Under the belly of a robotic fish hang two fixed fins, each a flow cell between two bonded skins. You're designing the cathode-side skin. The cell should hold at least 15 mL on this side, with a 1 mm felt next to the bonded face and a 0.1 mm film lining the floor, since the zinc-iodide liquid soaks into soft rubbers.

Measured from the top front corner, the fin can be 115 mm long and 65 deep, and this skin 10 mm thick. Its top edge is bonded into a seat up to about 8 mm deep in the belly, and no water channel may remain along the corners. A 0.25 mm collector wire leaves through the top edge, 22 mm from the front, on the bonded face. On one of the two fins this skin also carries a ballast strap, which pulls with up to 1.1 N. Sea water outside, hands around it. Four a year.

A fin that people touch and that bonds to a soft belly is best in silicone. I mould it in one piece, 8 mm thick: 5 mm for the liquid and a 3 mm floor. This wall doesn't have to move, so the floor can be thick enough to keep its shape and take the strap's 1.1 N.

The outline is 102 x 59 mm with large rounded corners aft. Inside a 3.5 mm rim the recess covers about 36 cm², which makes roughly 17 mL. The felt sits on a 1 mm ledge, and a groove under the ledge catches the film's edge, where it can't start to peel.

The outer edge has a 1.2 mm radius. The seat should be moulded with the same radius, so that no duct is left along it. A 0.35 mm notch leads the wire through the rim.

The part in build123d (millimetres):

```python
"""Pelvic cathode skin."""

import math
from functools import cache
from build123d import *

ON_FLOOR = (Align.CENTER, Align.CENTER, Align.MIN)
RIM = 3.5  # silicone round a recess
LAP = 1.6  # the membrane's hold on the rim
LEDGE = 1  # carries the felt clear of the floor
MEMBRANE_T = 0.13  # Nafion 115
BORDER_T = 0.12
FILM_T = {"dorsal": 0.1, "pelvic": 0.1, "pectoral": 0.5, "tail": 0.1}  # the thick one keeps the pectoral skins flat under pressure
TUCK, FILM_BOND = 0.4, 0.15  # a film's edge lies in a groove under the ledge, where it can't start to peel; the groove's room for adhesive
FELT_T = 1
PLAY = 0.3  # round a cut layer in its moulded seat
CATHOLYTE, ANOLYTE = 5, 2  # depths of the two liquids
NOTCH = 0.35  # a collector's room over its felt, and its way through the rim, which the seam's adhesive fills
REBATE = MEMBRANE_T + BORDER_T
ANODE_DEPTH = REBATE + ANOLYTE
FLOOR = {"dorsal": 3, "pelvic": 3, "pectoral": 1.5, "tail": 1}  # the skin under a recess
DEEPER = {("dorsal", False): 2.2, ("pectoral", True): 0.4}
RIB_W = {"pectoral": 5.5, "tail": 10}
SKIN_EDGE = 1.2
TAIL_L = 145
TAIL_WAIST = 66
TAIL_ROWS = [(0, 35, 26), (TAIL_WAIST, 27.5, 16.5), (135, 25, 8.3), (140, 22, 4.5)]  # the pleated bulge: X, half height, thickness
TAIL_CELL_L = 135
TAIL_RIB = 10.5  # from here aft a rib on the axis ties the pleats' floors and the last chamber's roof to the centre wall
TAIL_EXIT = 2  # collectors, each side of the axis
SPINES = [(10.5, -6, 19, 112), (33, 4, 20, 120), (55.5, 13, 20, 121), (77, 25, 18, 120), (97, 53, 13, 122)]
DORSAL_BASE = 11.5
FLOAT_L = 28  # the air pocket in each tip
DORSAL_EXITS = (5, 8)
PELVIC = [(0, 0, 2), (102, 0, 30), (102, -59, 28), (50, -59, 50), (13, -29, 90)]
PELVIC_EXITS = (22, 27)
FAN_CENTRE = (-20, 0)
RAYS = [(29, 136, 142, 211), (18, 152, 198, 297), (7, 153, 160, 242), (-8.5, 122, 129, 207), (-30, 94, 100, 164)]  # angle; radii of web, sheath and rod
SCALLOPS = (7, 3.5, 8, 10)
RAY_W = 4.6
FIN_RIBS = [(18, 50), (7, 56), (-1, 82), (-8.5, 56), (-19, 50)]  # angle, and the radius from which it runs to the edge
TONGUE_L = 19
TONGUE_W = 10
FIN_EXIT = 46  # the collectors leave the edges at this radius
ROOT_R = 9


def outline(corners):
    """A face through corners (x, y), or (x, y, radius) where they are round."""
    with BuildSketch() as sketch:
        with BuildLine():
            Polyline([c[:2] for c in corners], close=True)
        make_face()
        for x, y, radius in (c for c in corners if len(c) == 3):
            fillet(sketch.vertices().sort_by_distance((x, y, 0))[0], radius)
    return sketch.sketch.face()


def inset(face, amount):
    with BuildSketch() as sketch:
        add(face)
        offset(amount=-amount)
    return sketch.faces().sort_by(SortBy.AREA)[-1]


def mirrored(shape):
    with BuildPart() as part:
        add(shape)
        mirror(about=Plane.XY, mode=Mode.REPLACE)
    return part.part


def both_sides(upper):
    """Corners above the X axis, and their mirror images."""
    return [*upper, *[(x, -y, *radius) for x, y, *radius in reversed(upper) if y]]


def ray(angle, radius, aside=0):
    """A point on one of the pectoral fin's rays, or beside it."""
    return Vector(FAN_CENTRE) + Vector(radius, aside).rotate(Axis.Z, angle)


def tail_row(x):
    """Half height and thickness of the tail's bulge at x."""
    a, b = next(pair for pair in zip(TAIL_ROWS, TAIL_ROWS[1:]) if x <= pair[1][0])
    return [u + (v - u) * (x - a[0]) / (b[0] - a[0]) for u, v in zip(a[1:], b[1:])]


def spine(foot, rake, width, start, end, tip=False):
    top = [(width / 2, end - 0.45 * width, width * 0.7), (-width / 2, end + 0.1 * width, width / 5)] if tip else [(width / 2, end), (-width / 2, end)]
    return Pos(foot, 0) * Rot(0, 0, -rake) * outline([(-width / 2, start), (width / 2, start), *top])


@cache
def dorsal_outline(tips=True):
    with BuildSketch() as sketch:
        add(outline([(foot + y * math.tan(math.radians(rake)), y) for (foot, rake, _, _), y in ((SPINES[0], 0), (SPINES[-1], 0), (SPINES[-1], DORSAL_BASE), (SPINES[0], DORSAL_BASE))]))
        for foot, rake, width, length in SPINES:
            add(spine(foot, rake, width, -width, length if tips else length - FLOAT_L + RIM, tips))
        split(bisect_by=Plane.XZ, keep=Keep.BOTTOM)
    return sketch.sketch.face()


@cache
def pectoral_outline():
    tips = [[ray(angle, web, way * RAY_W / 2) for way in (1, -1)] for angle, web, _, _ in RAYS]
    top, bottom = ray(RAYS[0][0], 0, RAY_W / 2), ray(RAYS[-1][0], 0, -RAY_W / 2)
    with BuildSketch() as sketch:
        with BuildLine():
            Polyline(tips[-1][1], bottom, top, tips[0][0])
            for tip in tips:
                Line(*tip)
            for upper, lower, sag in zip(tips, tips[1:], SCALLOPS):
                SagittaArc(upper[1], lower[0], -sag)
        make_face()
        split(bisect_by=Plane.YZ.offset(ROOT_R - 2))
    return sketch.sketch.face()


def tail_skin_outline(length, start=0):
    return outline(both_sides([(x, tail_row(min(x, TAIL_CELL_L))[0]) for x in (start, TAIL_WAIST, length)]))


@cache
def cell_outline(kind, grow=0):
    """The recess of a cell, or what is larger or smaller than it all round. Every rib runs out into the rim."""
    if kind in ("dorsal", "pelvic"):
        return inset(cell_outline(kind), -grow) if grow < 0 else inset(dorsal_outline(False) if kind == "dorsal" else outline(PELVIC), RIM - grow)
    with BuildSketch() as skin:
        add(tail_skin_outline(TAIL_CELL_L) if kind == "tail" else pectoral_outline())
        if kind == "pectoral":
            split(bisect_by=Plane.YZ.offset(ROOT_R))
    ribs = [Pos(TAIL_RIB, 0)] if kind == "tail" else [Location(ray(angle, start), (0, 0, angle)) for angle, start in FIN_RIBS]
    with BuildSketch() as fingers:
        add(inset(skin.sketch.face(), RIM - grow))
        with Locations(*[rib * Pos((RIB_W[kind] + TAIL_L) / 2, 0) for rib in ribs]):
            SlotCenterToCenter(TAIL_L, RIB_W[kind] - 2 * grow, mode=Mode.SUBTRACT)
        if kind == "pectoral":
            SlotCenterToCenter(2 * TONGUE_L, TONGUE_W - 2 * grow, mode=Mode.SUBTRACT)
    return fingers.faces().sort_by(SortBy.AREA)[-1]


def exits(kind):
    """Where the cathode's and the anode's collector cross the rim: a point on the edge, and the way out."""
    if kind == "pectoral":
        return [(ray(angle, FIN_EXIT, way * RAY_W / 2), Vector(0, way).rotate(Axis.Z, angle)) for angle, way in ((RAYS[0][0], 1), (RAYS[-1][0], -1))]
    if kind == "tail":
        return [(Vector(0, way * TAIL_EXIT), Vector(-1, 0)) for way in (1, -1)]
    return [(Vector(x, 0), Vector(0, -1 if kind == "dorsal" else 1)) for x in (DORSAL_EXITS if kind == "dorsal" else PELVIC_EXITS)]


def depth(kind, anode):
    return (ANODE_DEPTH if anode else CATHOLYTE) + DEEPER.get((kind, anode), 0)


def recess(kind, anode, floor=True):
    """The room in one skin: the felt's seat, the liquid's depth, the film's groove and the collector's notch."""
    edge, way = exits(kind)[anode]
    low = REBATE if anode else 0
    with BuildPart() as room:
        extrude(cell_outline(kind), low + NOTCH + FELT_T, dir=(0, 0, 1))
        if floor:
            extrude(cell_outline(kind, -LEDGE), depth(kind, anode), dir=(0, 0, 1))
        if anode in lined(kind):
            extrude(Pos(0, 0, depth(kind, anode)) * cell_outline(kind, TUCK + FILM_BOND - LEDGE), FILM_T[kind] + FILM_BOND, dir=(0, 0, -1))
        if anode:
            extrude(cell_outline(kind, LAP + PLAY), REBATE, dir=(0, 0, 1))
        with Locations(Plane(edge - way * (RIM / 2), x_dir=way)):
            Box(RIM + 1, NOTCH, low + NOTCH, align=ON_FLOOR)
    return mirrored(room.part) if anode else room.part


def skin_t(kind, anode):
    return FLOOR[kind] + (ANODE_DEPTH if anode else CATHOLYTE)


def lined(kind):
    """Which skins have a barrier film: those that don't stretch."""
    return (True,) if kind in ("tail", "dorsal") else (False, True)


@cache
def fin_blank(kind, anode):
    with BuildPart() as blank:
        extrude(dorsal_outline() if kind == "dorsal" else outline(PELVIC), skin_t(kind, anode), dir=(0, 0, -1 if anode else 1))
        fillet(blank.edges().group_by(Axis.Z)[0 if anode else -1], SKIN_EDGE)
    return blank.part


@cache
def make_pelvic_skin(anode):
    with BuildPart() as skin:
        add(fin_blank("pelvic", anode))
        add(recess("pelvic", anode), mode=Mode.SUBTRACT)
    return skin.part


result = make_pelvic_skin(False)
```
